Two filling openings on a drone's 16 L spray tank each need a closure that a gloved hand can open in a few turns. The neck stands 18 mm above the tank and has an outside thread of 100 mm diameter and 4 mm pitch, running from 2 mm to 14.7 mm above the tank. Above the thread the neck is only 93.8 mm across. On its top lies a rubber ring, 85 mm inside, 95 mm outside and 1.5 mm thick, to be pressed to 1.2 mm. A push-in breather valve for an 8 mm hole must sit in the middle. A 1 mm wire keeps the cap from getting lost; its loop lies round the neck's foot, up to 1.1 mm above the tank. The liquid is fertiliser or pesticide and sloshes in flight. Production takes 4,000 a year.

Polypropylene stands up to the chemicals and moulds well at this number. The thread is chased on a lathe after moulding, so the mould needs no unscrewing core.

The skirt and the outer rim hang 17 mm below the sealing face. With the ring pressed to 1.2 mm, they end 2.2 mm above the tank and 1.1 mm above the wire. A skirt of 18 mm would leave only 0.1 mm, which is less than the heights of cap and neck vary in production: it could land on the wire before the ring is fully pressed, and the cap might then leak. About 11.5 mm of thread engages, or nearly three turns. Above the thread the bore narrows to 95.7 mm, which keeps the 95 mm ring centred.

For grip the cap is 120 mm across, measured over 24 upright half-round ribs, 1.5 mm high and up to 3 mm wide; on a smooth rim a wet glove would slip. The ribs run down to the rim's lower edge, so that the mould draws straight off them. A solid rim of that size would sink and warp, so there are two walls with a gap between them: 2 mm behind the thread, and about 2.4 mm at the outer rim. Each rib thickens the rim to about 4 mm, but any sink behind it lies in the gap, out of sight. The thread is cut from solid, so in the mould the inner wall is 4 to 4.5 mm thick. With 3.6 mm behind the thread it would be 5.6 to 6.1 mm, over twice the top, and more likely to sink or hold voids that the thread opens. Even 4.5 mm is 1.9 times the top, so the first mouldings must be sawn through to look for voids; if there are any, the thread must be moulded after all, on a loose core that is unscrewed by hand. The top is 2.4 mm thick in the middle, where an 8 mm hole takes the breather, and 3 mm near the rim.

CAD program (CadQuery, mm):

```python
"""Filler cap."""

import math
import cadquery as cq

DRAFT = 1.5


def lean(height, angle=DRAFT):
    return height * math.tan(math.radians(angle))


FILLER_THREAD = 100
CAP_D = 120
NECK_PITCH = 4
SKIRT = 17  # ends 1.1 above the wire round the neck's foot
GRIPS, GRIP_H = 24, 1.5

RUN_OUT = NECK_PITCH
THREAD_DEPTH = 0.54 * NECK_PITCH
CAP_MOUTH = 1 - SKIRT
THREAD_WALL = 2  # of a cap, behind its thread; 4 to 4.5 as moulded

r, rim = FILLER_THREAD / 2, CAP_D / 2 - GRIP_H
core = r - THREAD_DEPTH

# The inside of the cap, whose ceiling lies at z = 0 and whose skirt hangs below it
cap_bore = [
    (0, 0),
    (core, 0),
    (core + lean(RUN_OUT, 0.6), -RUN_OUT),
    (r, -RUN_OUT),
    (r, CAP_MOUTH),
    (r + 0.2, CAP_MOUTH),
    (r + 0.4, -SKIRT),
]

cap = (
    cq.Workplane("XZ")
    .polyline([
        *cap_bore,
        (r + THREAD_WALL, -SKIRT),
        (r + THREAD_WALL + 0.3, 0),
        (rim - 3, 0),
        (rim - 2.4, -SKIRT),
        (rim, -SKIRT),
        (rim - 0.5, 3),
        (46, 3),
        (45, 2.4),
        (0, 2.4),
    ])
    .close()
    .revolve(360, (0, 0), (0, 1))
    .faces(">Z")
    .edges(cq.selectors.RadiusNthSelector(-1))
    .fillet(3)
)

# ribs for a gloved hand, down to the rim's edge so that the mould draws off
rib_h = SKIRT - 1
rib = cq.Solid.makeCone(GRIP_H, GRIP_H - lean(rib_h), rib_h)
ribs = (
    cq.Workplane("XY", origin=(0, 0, -SKIRT))
    .polarArray(rim, 0, 360, GRIPS)
    .eachpoint(lambda loc: rib.moved(loc), useLocalCoordinates=True)
)
cap = cap.union(ribs)

# for the vent
cap = cap.cut(cq.Workplane("XY", origin=(0, 0, -1)).circle(8 / 2).extrude(5))

result = cap
```
